On one of its two rails a gantry's wheels must not steer, only carry: the rail's line may wander 6 mm either way under them, yet they may never drop off. The rail head is 55 mm wide, its top 100 mm below the axle, and a cover lies 125 mm above the axle. The axle's seat is 35 mm with a 10 × 8 × 50 key set 5 mm deep, and spacers leave 96.6 mm for the hub. Each wheel carries 6 kN and up to 150 Nm, slowly, over gritty rails; 12 a year.

I turn the wheel from C45 bar, with a flange on each side and a tread wider than the rail. A 70 mm tread leaves 7.5 mm each way, so the 6 mm of wander never brings a flange to the rail.

The tread is 200 mm in diameter, to suit the axle's height. On about 45 mm of flat rail head, 6 kN gives a contact pressure near 220 MPa, which C45 takes without hardening. The flanges reach 220 mm, 10 mm below the rail's top and 15 mm clear of the cover. Their inner flanks lean 10 degrees, so a touch pushes the wheel back.

The hub is 96 mm wide, which leaves 0.6 mm between the spacers. Torque puts 8.6 kN on the key; over 40 × 3 mm that is 71 MPa. The keyway is broached right through, after turning in two chuckings.

The part in build123d (millimetres):

```python
"""Floating wheel."""

from math import radians, tan
from build123d import *

WHEEL_D = 200
WHEEL_FLANGE = 220
WHEEL_W = 96
WHEEL_BORE = 35
FLOATING_TREAD = 70
FLANK = 10
WHEEL_KEY = (10, 8, 50, 5)
CUT = Mode.SUBTRACT


def block(x, y, z, mode=Mode.ADD):
    """A box between limits; a single number is a centred width."""
    limits = [sorted(v) if isinstance(v, tuple) else (-v / 2, v / 2) for v in (x, y, z)]
    with Locations(tuple(low for low, _ in limits)):
        Box(*(high - low for low, high in limits), align=Align.MIN, mode=mode)


def outline(points, radius=0, plane=Plane.XY):
    with BuildSketch(plane) as sketch:
        turning = sum(a[0] * b[1] - b[0] * a[1] for a, b in zip(points, points[1:] + points[:1]))
        Polygon(*(points if turning > 0 else points[::-1]), align=None)
        if radius:
            fillet(sketch.vertices(), radius)
    return sketch.sketch


def turned(points, mode=Mode.ADD):
    """Revolves a profile of (diameter, z) about z."""
    revolve(outline([(d / 2, z) for d, z in points], plane=Plane.XZ), Axis.Z, mode=mode)


def keyway_top(key, d):
    return d / 2 + key[1] - key[3] + 0.3


def hub_keyway(key, d, length):
    block((0, keyway_top(key, d)), key[0], length, CUT)


def wheel_half(tread):
    flare = (WHEEL_FLANGE - WHEEL_D) / 2 * tan(radians(FLANK))
    return [(WHEEL_BORE, WHEEL_W / 2 - 1), (WHEEL_BORE + 2, WHEEL_W / 2), (WHEEL_FLANGE - 4, WHEEL_W / 2), (WHEEL_FLANGE, WHEEL_W / 2 - 2),
            (WHEEL_FLANGE, tread / 2 + flare), (WHEEL_D, tread / 2)]


tread = FLOATING_TREAD

half = wheel_half(tread)
with BuildPart() as wheel:
    turned(half + [(d, -z) for d, z in half[::-1]])
    hub_keyway(WHEEL_KEY, WHEEL_BORE, WHEEL_W)

result = wheel.part
```
